A proximity sensor counts carriages as they pass under a conveyor's track, and needs a holder that also carries its cable socket. Four a year.

The holder is screwed up against a level steel plate with two M5 threads, 18 mm apart along the travel. Take the point midway between them, on the plate's underside, as datum. The sensor is 40 mm long, 26 high and 12 thick, with two M3 holes 20 mm apart, 10.5 mm above its sensing face. That face looks down and must lie 30.5 mm below the datum, for the steel it detects passes at 33 mm. The sensor's middle must be 23.5 mm inward of the datum. The carriages' rollers and arms pass 34 mm inward, so nothing may reach that far. The socket is an M12 x 1 panel type and should sit beside the sensor.

An angle does the job: a foot under the plate, and an upright leg with the sensor on its inward face. It is laser-cut from 3 mm 304 and bent once.

The leg's inward face lies 17.5 mm from the screws. The 12 mm sensor then has its middle at 23.5 mm and its far face at 29.5 mm, 4.5 mm clear of the carriages. The heads of its M3 cap screws stand 3 mm further inward, at 32.5 mm, and are still 1.5 mm clear. The leg is 30 mm deep, so it ends 0.5 mm above the sensing face and can't be hit first. The M3 threads are cut in the leg, 20 mm below the plate. Six turns in 3 mm are enough for a 25 g sensor.

The socket sits in an ear that runs on from the leg, 47 mm along from the datum. The ear starts 10 mm below the plate, clear of the bend's 7 mm outer radius, so bending does not pull the hole out of shape.

The model, in build123d:

```python
"""Sensor bracket.

x runs along the travel, y outward and z up. The origin is on the plate's underside, 4.5 mm inward of the datum between the screws.
"""

from build123d import *

JOINT_EDGE = 12
SENSOR_L = 40
SENSOR_HOLE_X = 10
HOLDER_T = 3
HOLDER_R = 4
HOLDER_W = 25
HOLDER_H = 30
HOLDER_EAR = (38, 20)
HOLDER_SCREW = (9, 4.5)
HOLDER_Y = JOINT_EDGE - HOLDER_W
SENSOR_HOLE_Z = -20
SENSOR_SOCKET_X = 47
CLEAR = {3: 3.4, 4: 4.5, 5: 5.5, 6: 6.6, 8: 9, 10: 11, 12: 14}


def both(x, y):
    return [(-x, y), (x, y)]


def angle_section(foot, leg, thickness, radius):
    """A right-angled bend with its heel at the origin, the foot along x and the leg along y."""
    with BuildSketch(mode=Mode.PRIVATE) as section:
        Polygon((0, 0), (foot, 0), (foot, thickness), (thickness, thickness), (thickness, leg), (0, leg), align=None)
        fillet(section.vertices().sort_by_distance((thickness, thickness, 0))[0], radius)
        fillet(section.vertices().sort_by_distance((0, 0, 0))[0], radius + thickness)
    return section.sketch


with BuildPart() as part:
    with BuildSketch(Plane((0, HOLDER_Y, 0), x_dir=(0, 1, 0), z_dir=(-1, 0, 0))):
        add(angle_section(HOLDER_W, HOLDER_H, HOLDER_T, HOLDER_R))
    extrude(amount=SENSOR_L / 2, both=True)
    with Locations((SENSOR_L / 2, HOLDER_Y, -HOLDER_H)):
        Box(HOLDER_EAR[0], HOLDER_T, HOLDER_EAR[1], align=Align.MIN)
    with Locations(*both(*HOLDER_SCREW)):
        Hole(CLEAR[5] / 2)
    with Locations(Plane.XZ), Locations(*both(SENSOR_HOLE_X, SENSOR_HOLE_Z)):
        Hole(3 / 2)
    with Locations(Plane.XZ), Locations((SENSOR_SOCKET_X, SENSOR_HOLE_Z)):
        Hole(12 / 2)  # M12 x 1

result = part.part
```
